- Holds two sensors that count a coil winder's turns to a tenth and tell the direction.
- Datum: the spindle's axis, and the plane of two post ends that the plate rests on.
- Posts: 18 mm across, 135 mm above the axis and 35 mm to each side, each with an M8 screw through it.
- Toothed disc on the spindle: ten teeth and ten equal gaps between radii of 70 and 100 mm. Its face lies 20 mm behind the post ends.
- Sensors: M12 x 1, 55 mm long, 30 g, each with two thin nuts 18 mm across flats. Their faces stand 1.2 mm from the disc and must be adjustable.
- The two signals must be a quarter of a tooth pitch out of step.
- Dry, enclosed drive space with some vibration; no other load.
- We build 40 machines a year.

Direction depends on the angle between the sensors, so one plate carries both and fixes it.
- Ten teeth give a pitch of 36 degrees, and a quarter of that is 9 degrees. At 85 mm radius the sensors would then be only 13 mm apart, and their 18 mm nuts would collide. I add a whole pitch: 45 degrees, or 65 mm between centres, gives the same signals.
- The 85 mm radius is the middle of the teeth.
- The holes are 12.5 mm. A sensor can shift 0.25 mm in one, which is 0.17 degrees and harmless against 9.
- The sensors are clamped between their nuts, which also set the 1.2 mm gap.
- The plate is laser-cut from 4 mm S235, flat, 105 x 92 mm with 8 mm corners, and zinc-plated. That leaves at least 17 mm from each hole's centre to the edge, enough for nuts and posts.

The model, in OpenSCAD:

```openscad
// Sensor plate.

$fn = 96;

SIDES = [-1, 1];
SENSOR_HOLE = 12.5;
COUNT_TEETH = 10;
SENSOR_R = 85;
SENSOR_SPREAD = 1.25 * 360 / COUNT_TEETH;  // a quarter pitch out of step, for the direction
SENSORS = [for (s = SIDES) [s * SENSOR_R * sin(SENSOR_SPREAD / 2), SENSOR_R * cos(SENSOR_SPREAD / 2)]];
SENSOR_POSTS = [for (s = SIDES) [s * 35, 135]];
SENSOR_PLATE_W = 105;
SENSOR_PLATE_H = 92;
SENSOR_PLATE_T = 4;
SENSOR_PLATE_RISE = 106;
CORNER_R = 8;
POST_HOLE = 9;  // clearance for M8
eps = 0.01;

module drill(points, d, depth) {
    for (p = points)
        translate([p[0], p[1], -eps])
            cylinder(d = d, h = depth + 2 * eps);
}

module rounded(w, h, r) {
    offset(r = r)
        square([w - 2 * r, h - 2 * r], center = true);
}

difference() {
    translate([0, SENSOR_PLATE_RISE, 0])
        linear_extrude(height = SENSOR_PLATE_T)
            rounded(SENSOR_PLATE_W, SENSOR_PLATE_H, CORNER_R);
    drill(SENSORS, SENSOR_HOLE, SENSOR_PLATE_T);
    drill(SENSOR_POSTS, POST_HOLE, SENSOR_PLATE_T);
}
```
